We need 400 spacers a year to hold the deck of a small camera cart 72 mm above its chassis plate, each taking an M4 screw through the 4 mm plate below and another through the 3 mm deck above, on one vertical axis. Six of the ten in each cart also carry a 1 mm sheet skirt, whose inner face lies 5 mm from that axis and whose M4 screws sit 18 and 54 mm above the plate. A jolt can push or pull one spacer with 600 N, indoors or on dry pavement.

The skirt needs a flat face 5 mm from the axis, so 10 mm square bar gives it without any milling. 6061 bar is sawn to 72 mm and tapped in a jig, which suits 400 a year.

Each end has an M4 thread 10 mm deep; the screws use 7 to 8 mm of it. The two skirt threads go right through. At 18 and 54 mm they are the same distance from each end, so the pillar fits either way up and either way round, and one part serves all ten places. The end drillings stop 4.6 mm short of the cross holes.

The weakest section is at a cross hole: 10 × (10 − 4) = 60 mm², so 600 N gives 10 MPa.

CAD program (CadQuery, mm):

```python
"""Pillar."""

import cadquery as cq

TUB_H = 72
SKIRT_SCREW_Z = (18, 54)
PILLAR = 10
STUD_D = 6.35
PITCH = {2.5: 0.45, 3: 0.5, 4: 0.7, 5: 0.8, 6: 1, STUD_D: 1.27, 8: 1.25, 10: 1.5}


def tapped(body, face, m, depth):
    """A blind thread, with the tapping drill two pitches deeper."""
    body = body.faces(face).workplane(origin=(0, 0, 0)).hole(m, depth)
    drill = round(m - PITCH[m], 1)
    return body.faces(face).workplane(origin=(0, 0, 0)).hole(drill, depth + 2 * PITCH[m])


pillar = cq.Workplane("XY").box(PILLAR, PILLAR, TUB_H, centered=(True, True, False))
pillar = tapped(pillar, ">Z", 4, 10)
pillar = tapped(pillar, "<Z", 4, 10)
skirt_holes = (
    cq.Workplane("YZ")
    .pushPoints([(0, z) for z in SKIRT_SCREW_Z])
    .circle(4 / 2)
    .extrude(PILLAR / 2, both=True)
)
pillar = pillar.cut(skirt_holes)  # tapped M4 for the skirt

result = pillar
```
